One screw holds down the terminal cover of an electricity-metering transformer and carries the metering company's wire seal.

Take the screw's seat on the cover as datum. The cover is 7 mm thick there, with a 3.4 mm hole. Below it come 1.5 mm of plastic and then an M3 x 0.5 nut, 2.4 mm thick, which the thread should fill. There is free depth behind the nut. Above the seat, two fins stand 11 mm to either side, each with a 1.6 mm hole at 1.7 mm height. The sealing wire runs straight through both fins and the screw. A cross-head driver tightens it from above to 0.2 N m. It is used indoors and undone only for service. 20,000 a year.

Reach settles the length: 7 + 1.5 + 2.4 = 10.9 mm, so the shank is 12 mm. The next shorter stock length, 10 mm, would hold only 1.5 mm of the nut.

The head must take both the sealing wire and the driver. A 1.6 mm cross hole at 1.7 mm height is level with the holes in the fins. The tightened screw may stop at any angle, so it is then turned back, by half a turn at most, until its hole points at the fins. That leaves the cover up to 0.5 / 2 = 0.25 mm loose, and the wire keeps the screw from turning further. The cross recess is 2 mm deep from the top. With a head 6.5 mm tall, 2 mm of solid steel remains between them. Its 5.5 mm diameter covers the cover's hole and leaves metal on both sides of the wire.

Soft cold-heading steel suits the form. The shank is extruded, the head upset together with its recess, the thread rolled and the hole drilled last. Nickel plating protects it.

CAD program (OpenSCAD, mm):

```openscad
// Sealing screw.

$fn = 96;

SEAL_HOLE = 1.6;
SEAL_HOLE_UP = 1.7;
M3 = 3;
SEAL_L = 12;
SEAL_HEAD_D = 5.5;
SEAL_HEAD_L = 6.5;
SEAL_EDGE = 0.4;
// a tapered cross recess, drawn with straight walls
CROSS_L = 3.8;
CROSS_W = 0.8;
CROSS_DEEP = 2;
eps = 0.01;

// A cross recess, seen from above.
module cross(long) {
    square([long, CROSS_W], center = true);
    square([CROSS_W, long], center = true);
    circle(r = long / 3, $fn = 4);
}

// Head and shank, with both ends chamfered.
module body() {
    rotate_extrude()
        polygon([
            [0, -SEAL_L],
            [M3 / 2 - SEAL_EDGE, -SEAL_L],
            [M3 / 2, -SEAL_L + SEAL_EDGE],
            [M3 / 2, 0],
            [SEAL_HEAD_D / 2, 0],
            [SEAL_HEAD_D / 2, SEAL_HEAD_L - SEAL_EDGE],
            [SEAL_HEAD_D / 2 - SEAL_EDGE, SEAL_HEAD_L],
            [0, SEAL_HEAD_L]
        ]);
}

module screw() {
    difference() {
        body();
        translate([0, 0, SEAL_HEAD_L - CROSS_DEEP])
            linear_extrude(height = CROSS_DEEP + eps)
                cross(CROSS_L);
        translate([0, 0, SEAL_HOLE_UP])
            rotate([90, 0, 0])
                cylinder(d = SEAL_HOLE, h = 2 * SEAL_HEAD_D, center = true);
    }
}

screw();
```
